Seal for the turning stem of a small hand-set needle valve.

- The stem is 4.96 mm in diameter, of stainless steel. It turns four times and rises 3 mm between shut and open.
- The seal sits in a 9 mm bore. Measured from the steel washer on which it rests, the bore is 8 mm deep.
- A loose steel follower presses on it from above, driven by a nut that can be tightened later. The follower needs at least 2 mm of guidance in the bore.
- It seals dry gas at 3 bar as well as vacuum. Some valves see reactive precursor vapours.
- The stem must stay where the operator leaves it, without a lock.
- 5 to 45 °C; 540 a year.

The ring has to seal and also act as a light brake on the stem. An O-ring would seal, but it grips a small stem only lightly, and few rubbers suit every precursor. PTFE resists the vapours, turns without stick-slip, and can be squeezed harder whenever it wears or creeps.

It is a plain sleeve turned from rod, 9 mm outside to fill the bore. The hole is 4.9 mm, 0.06 mm under the stem, so it already touches all round before the nut is tightened. Pressure from the follower then forces it against both stem and bore.

A length of 5 mm, one stem diameter, gives the contact area for sealing and friction. It leaves 3 mm of the bore to guide the follower.

PTFE creeps, so the nut will need an occasional touch.

The model, in FreeCAD:

```python
"""Packing."""

import FreeCAD as App
import Part
from FreeCAD import Vector

NEEDLE_D = 5
PACKING_D, PACKING_Z = 9, (8, 9, 14, 19.5)  # washer, packing, gland, gland nut's lip

outside = PACKING_D
inside = NEEDLE_D - 0.1
height = PACKING_Z[2] - PACKING_Z[1]

ring = Part.makeCylinder(outside / 2, height)
bore = Part.makeCylinder(inside / 2, height)

result = ring.cut(bore)
Part.show(result)
```
